To lift a storage card out of its socket, a technician pulls on two blue finger tabs fixed to the card's steel rail, with about 15 N on each. The rail is an upright 0.8 mm sheet; from its top edge at the tab, a window 4 mm wide begins 7 mm down and is 3.2 mm high, and the rail's folded lip is cut away over 17 mm. On the inner side the card stands 2.5 mm from the rail, is 1.6 mm thick and rises 1.3 mm above that edge; on the card's far face a heat sink runs past both tabs, reaches 8.5 mm out and stands 0.1 mm higher than the card; on the outer side a wall is 1.6 mm away, and the server's cover is 4.3 mm above the edge. The tabs must fit without tools or loose fasteners, be flame-retardant, and number 60,000 a year.

A clip that sits astride the rail needs no fastener, so the tab is one moulding in blue. It is of flame-retardant polypropylene, because its film hinge would crack in PC-ABS.

Two legs, each 1.1 mm thick and 14 mm wide, straddle the sheet with a 1 mm slot. The outer leg has a barb 0.6 mm high that snaps into the window. Passing the rail bends the leg about 0.5 mm over 7 mm, a strain of 1.7%, which polypropylene bears. The wall would leave the leg only 0.4 mm to bend, so the tabs go on before the rail is set in the server. The barb's flat top carries the pull, which acts inboard of it and so presses the outer leg against the sheet; a barb on the inner leg, only 0.5 mm deep in the sheet, would swing out of its window. At the tip of a rigid plate, about 6.3 mm inboard of such a barb, 15 N would also put about 95 N·mm on an outer leg 5.6 mm wide: 84 MPa, where even PC-ABS yields near 55 MPa. At the hinge, 3.4 mm from the middle of the outer leg, 15 N puts about 51 N·mm on the 14 mm leg: 19 MPa with the direct pull, which polypropylene bears.

The top plate is 14 mm wide and 1.5 mm thick. It passes 0.2 mm over the card, but the heat sink beyond leaves only 0.1 mm beneath it, so no fingertip could hook under a rigid plate. The plate is therefore a leaf, 9.5 mm long, that folds up to be pulled. Its film hinge lies in the plate's top face, right beside the inner leg, and is 1.5 mm long and 0.35 mm thick, or 0.28 mm at its ends, where the draft thins it; 15 N puts about 3.4 MPa on it. A 1 mm bevel under the leaf's end lets a fingernail lift it.

The mould opens along the rail, so slot, barb, hinge and bevel need no slide. The legs have no draft, to keep their full thickness; each half of the mould draws only 7 mm of them.

CAD program (CadQuery, mm):

```python
"""Rail tab. Two of these lift the RAID card out. Its leaf folds up at a film hinge, to be pulled.

The rail's top edge lies at z = 37 and its sheet from x = 120.8 to 121.6, with the card toward -x; y = 0 is the tab's middle.
"""

import cadquery as cq

RAIL_X = (120.8, 121.6)
CLIP_L = 14
CLIP_SEAT = 37
CLIP_BARB = 30
CLIP_TOP = (38.5, 40)
LEAF, BEVEL = 9.5, 1
FILM_HINGE = (1.5, 0.35)  # long, thick; it needs polypropylene
DRAFT = 0.6

(x0, x1), low = (RAIL_X[0] - 0.1, RAIL_X[1] + 0.1), CLIP_BARB - 3.5

land, film = FILM_HINGE
root = x0 - 1.1 - land  # the leaf's hinged end
tip = root - LEAF

# Top bar, drafted from the middle towards both ends
bar = (
    cq.Workplane("XZ")
    .moveTo((tip + x1 + 1.1) / 2, sum(CLIP_TOP) / 2)
    .rect(x1 + 1.1 - tip, CLIP_TOP[1] - CLIP_TOP[0])
    .extrude(CLIP_L / 2, taper=DRAFT)
    .mirror("XZ", union=True)
)

# Clip body and the slot for the rail
clip = cq.Workplane(origin=(x0 - 1.1, 0, low)).box(
    x1 - x0 + 2.2, CLIP_L, CLIP_TOP[0] + 0.5 - low, centered=(False, True, False)
)
slot = cq.Workplane(origin=(x0, 0, low)).box(
    x1 - x0, CLIP_L, CLIP_SEAT - low, centered=(False, True, False)
)

# Gap under the film hinge, which stays in the bar's top face
gap = cq.Workplane(origin=(root, 0, CLIP_SEAT)).box(
    land, CLIP_L, CLIP_TOP[1] - film - CLIP_SEAT, centered=(False, True, False)
)

# Bevel under the leaf's end, for a fingernail
bevel = (
    cq.Workplane("XZ")
    .polyline([
        (tip - 1, CLIP_TOP[0] - 1),
        (tip + BEVEL + 1, CLIP_TOP[0] - 1),
        (tip - 1, CLIP_TOP[0] + BEVEL + 1),
    ])
    .close()
    .extrude(CLIP_L, both=True)
)

# Barb on the outer leg, which the pull presses against the sheet
barb = (
    cq.Workplane("XZ")
    .polyline([
        (x1, CLIP_BARB - 0.1),
        (x1, CLIP_BARB - 2.8),
        (x1 - 0.6, CLIP_BARB - 0.7),
        (x1 - 0.6, CLIP_BARB - 0.1),
    ])
    .close()
    .extrude(1.5, both=True)
)

result = bar.union(clip).cut(slot).cut(gap).cut(bevel).union(barb)
```
